A hollow pin joins a robot's levelling rod to a plate. An M8 countersunk screw runs through the pin into this nut, and the pull clamps the joint.

- Datum: the face that the nut bears on.
- Behind that face is a 20 mm bore. The pin's end lies 4 mm inside it.
- The screw's tip reaches 6.5 mm past the datum.
- In one of the two places the nut bears on a ball bearing's inner ring, 27 mm across, whose seal must run free. In the other it bears on a steel plate.
- A moving link passes 13 mm from the datum; leave at least 2 mm.
- There is no room beside the nut for an open-ended spanner, but its outer face can be reached.
- Clamping force: about 16 kN.
- Two per robot, 300 a year.

A round nut, held from its face, suits the cramped place. It has two 4 mm holes, 21 mm apart and 3.5 mm deep, for a face spanner.

The nut is 7 mm high, so 6 mm stays free to the passing link. That alone would give the screw only 6.5 mm of thread. A 3 mm pilot inside the bore adds to it, for 9.5 mm in all, or 1.2 times the screw's diameter. The pilot is 19.98 mm across, centres the nut and stops 1 mm short of the pin, so the screw clamps the joint and not the pin's end.

A 26 mm collar, 1 mm high, bears on the inner ring and holds the 30 mm head off the seal. One shape then serves both places.

It is turned and tapped from C45 bar, parted off, faced and drilled. Only the head is painted.

The part in build123d (millimetres):

```python
"""Pin nut. It bears at z = 0, and its pilot goes into the bore that the pin lies in."""

from math import cos, radians, sin
from build123d import *

SLIP_PLAY = 0.02  # off shafts that are pushed through their bearings
LEAD_IN = 0.5
PIN_D = 20
PIN_COLLAR = 26
PIN_HEAD = 30
PIN_NUT_T = 7
PIN_NUT_PILOT = 3
SPANNER_HOLE, SPANNER_PITCH, SPANNER_DEPTH = 4, 21, 3.5  # in the pin nuts, for a face spanner


def polar(r, angle):
    return r * cos(radians(angle)), r * sin(radians(angle))


DOWN = (Align.CENTER, Align.CENTER, Align.MAX)


def half_section(points):
    """The face inside points (diameter, z), in the XZ plane, to revolve about Z."""
    return Face(Wire.make_polygon([(d / 2, 0, z) for d, z in points]))


def steps(outside, inside=(), edge=LEAD_IN):
    """The half section of a stepped round piece: (diameter, from, to) along z, outside and inside, with its outer corners broken."""
    inside = inside or [(0, outside[0][1], outside[-1][2])]
    rim = [Vector(d / 2, z) for d, *ends in outside for z in ends] + [Vector(d / 2, z) for d, *ends in inside for z in ends][::-1]
    points = []
    for before, here, after in zip(rim[-1:] + rim, rim, rim[1:] + rim[:1]):
        back, on = before - here, after - here
        if edge and here.X and on.cross(back).Z > 0 and min(back.length, on.length) > 3.2 * edge:
            points += [here + back.normalized() * edge, here + on.normalized() * edge]
        else:
            points.append(here)
    return half_section([(2 * p.X, p.Y) for p in points])


def ring(d, count, start=0, z=0):
    return [Pos(*polar(d / 2, start + 360 * k / count), z) for k in range(count)]


def drilled(places, d, depth):
    """Holes from each place along its -z."""
    with Locations(*places):
        Cylinder(d / 2, depth, align=DOWN, mode=Mode.SUBTRACT)


def blind(places, d, depth):
    """Holes that end in the drill's point."""
    drilled(places, d, depth)
    with Locations(*(place * Pos(0, 0, -depth) for place in places)):
        Cone(0, d / 2, 0.3 * d, align=DOWN, mode=Mode.SUBTRACT)


with BuildPart() as p:
    revolve(steps([(PIN_D - SLIP_PLAY, -PIN_NUT_PILOT, 0), (PIN_COLLAR, 0, 1), (PIN_HEAD, 1, PIN_NUT_T)], [(8, -PIN_NUT_PILOT, PIN_NUT_T)]))
    blind(ring(SPANNER_PITCH, 2, 90, PIN_NUT_T), SPANNER_HOLE, SPANNER_DEPTH)

result = p.part
```
